All switchgear of a grinding machine, about 30 kg, is wired on this plate at the bench before it goes into the cabinet through a door opening 760 wide and 940 high, which begins 20 above the cabinet's underside. Counting widths from the cabinet's middle, positive to the right as seen from the door, and heights from its underside, four M8 studs stand at ±330, heights 70 and 910; three rails need M5 screws at ±290, heights 160, 620 and 800; a transformer has M5 holes 122 × 150 apart round 210, 390, and two servo drives M4 holes 68 × 168 apart round ±50, 390. Six wiring ducts take M4 screws 380 apart, four lying at heights 250, 530, 710 and 890 and two standing at ±322 round height 570; the plate must bond its devices to earth, and 60 are needed a year.

The door opening limits the size. At 710 × 890 the plate passes it with 25 free on every side, and still reaches past all the ducts and studs.

Paint would insulate the devices from earth, so I use galvanised sheet, DX51D, which conducts at every rail and foot and needs no coating. It is 3 thick and flat, and the laser cuts outline and holes in one go.

The back cannot be reached once the plate hangs in the cabinet, so loose nuts are out. Every device screw gets a pressed-in nut: ten M5 in 6.4 holes for rails and transformer, and twenty M4 in 5.4 holes for drives and ducts. Any device can then be changed from the front.

Four 9 mm holes take the stud screws. They lie in the corners, clear of the ducts, so a key reaches them with the ducts in place. The corners are rounded by 5.

CAD program (CadQuery, mm):

```python
"""Mounting plate."""

import cadquery as cq

SIDES = (-1, 1)
CLEARANCE = {4: 4.5, 5: 5.5, 6: 6.6, 8: 9, 10: 11, 12: 13.5, 16: 17.5, 20: 22, 24: 26}
CLINCH = {4: (5.4, 7.9), 5: (6.4, 8.7)}
SHEET = 2
CABINET_DEPTH, CABINET_HEIGHT = 350, 980
PLATE_STUDS = [(y, z) for y in (-330, 330) for z in (70, CABINET_HEIGHT - 70)]
BREAKER_ROW, CONTACTOR_ROW, DRIVE_ROW, TERMINAL_ROW = 800, 620, 390, 160
DIN_RAILS = (BREAKER_ROW, CONTACTOR_ROW, TERMINAL_ROW)
TRANSFORMER = (210, DRIVE_ROW)
DRIVE_U = {"cross": 50, "down": -50}
DUCT_HALF = 300
DUCT_WIDTH = 40
DUCT_ROWS = (250, 530, 710, 890)
RISER_U, RISER_MID = DUCT_HALF + DUCT_WIDTH / 2 + 2, (DUCT_ROWS[0] + DUCT_ROWS[-1]) / 2  # seen from the door, control wires rise in the left duct and power wires in the right one
DIN_RAIL_SCREWS = [(s * (DUCT_HALF - 10), row) for row in DIN_RAILS for s in SIDES]
DRIVE_SCREWS = [(u + s * 34, DRIVE_ROW + t * 84) for u in DRIVE_U.values() for s in SIDES for t in SIDES]
DUCT_SCREWS = [(s * 190, row) for row in DUCT_ROWS for s in SIDES] + [(s * RISER_U, RISER_MID + t * 190) for s in SIDES for t in SIDES]
TRANSFORMER_SCREWS = [(TRANSFORMER[0] + s * 61, TRANSFORMER[1] + t * 75) for s in SIDES for t in SIDES]
MOUNTING_PLATE = 3

face = -CABINET_DEPTH + SHEET + 23
plate = (
    cq.Workplane("YZ", origin=(face - MOUNTING_PLATE, 0, CABINET_HEIGHT / 2))
    .rect(2 * 355, CABINET_HEIGHT - 2 * 45)
    .extrude(MOUNTING_PLATE)
    .edges("|X")
    .fillet(5)
)
plate = (
    plate.faces(">X")
    .workplane(origin=(0, 0, 0))
    .pushPoints(PLATE_STUDS)
    .hole(CLEARANCE[8])
    .pushPoints(DRIVE_SCREWS + DUCT_SCREWS)
    .hole(CLINCH[4][0])
    .pushPoints(DIN_RAIL_SCREWS + TRANSFORMER_SCREWS)
    .hole(CLINCH[5][0])
)

result = plate
```
